- Front, floor and rear of an open bath that melts paraffin and holds it at 65 °C. Two flat side plates, 1.21 thick, close it.
- Heights are from the heated shelf on which it stands and slides. Guide rods leave 114 mm between them; the oven roof's front edge hangs down to 234.
- At the rear, a hollow stainless plug enters a fixed socket, on the bath's centre line and 145 up. Its 12 mm stub passes through the rear wall, and its 3 mm flange lies between that wall and the socket's face.
- Suction starts 4 mm above the bath's floor. One filling takes 3.75 L, and some wax should be left over.
- The oven door's inside is 406 in front of the socket's face. A bow handle with M4 threads 64 apart stands 34 out from the front.
- A full bath is pulled out with an estimated 15 to 50 N.
- 1,200 a year.

Heat comes from the shelf, so the bath needs a broad flat floor in full contact with it. I fold front, floor and rear from one strip of 1.21 mm 304, which leaves only the two flat sides and the plug to weld. Stainless needs no coating that could get into the wax, and it is passivated after welding.

The strip is 109.6 wide. With both side plates the bath is 112, so it slides between the rods with 1 mm on each side. At 357 long, with plug flange and handle it takes 394 of the 406 mm.

The walls are 170 high. Filled to the lower edge of the plug's hole, the bath gives 10.96 x 35.5 x 13.4 cm = 5.2 L above the suction point. That is one filling with 1.4 L over.

The rear hole is 12.2 mm for the 12 mm stub. The two 4.5 mm handle holes sit 155 up, above that wax level, so they cannot leak.

The part in CadQuery (millimetres):

```python
"""Wax bath."""

import cadquery as cq

T_TANK = 1.21
Z_PLUG = 145
BATH_W = 112
BATH_L = 357
BATH_H = 170
HANDLE_PITCH = 64
Z_HANDLE = 155
SIDES = (-1, 1)

HANDLE_SCREWS = [(s * HANDLE_PITCH / 2, 0) for s in SIDES]


def block(length, height, r, inset=0):
    """Block across the bath's width, with its two bottom bends rounded."""
    return (
        cq.Workplane("XY", origin=(0, inset, inset))
        .box(BATH_W - 2 * T_TANK, length, height, centered=(True, False, False))
        .faces("<Z")
        .edges("|X")
        .fillet(r)
    )


def holes(d, y, z, places, depth=30):
    return (
        cq.Workplane("XZ", origin=(0, y, z))
        .pushPoints(places)
        .circle(d / 2)
        .extrude(depth)
    )


bath = (
    block(BATH_L, BATH_H, 2 * T_TANK)
    .cut(block(BATH_L - 2 * T_TANK, BATH_H - T_TANK, T_TANK, inset=T_TANK))
    .cut(holes(4.5, T_TANK, Z_HANDLE, HANDLE_SCREWS))
    .cut(holes(12.2, BATH_L, Z_PLUG, [(0, 0)]))
)

result = bath
```
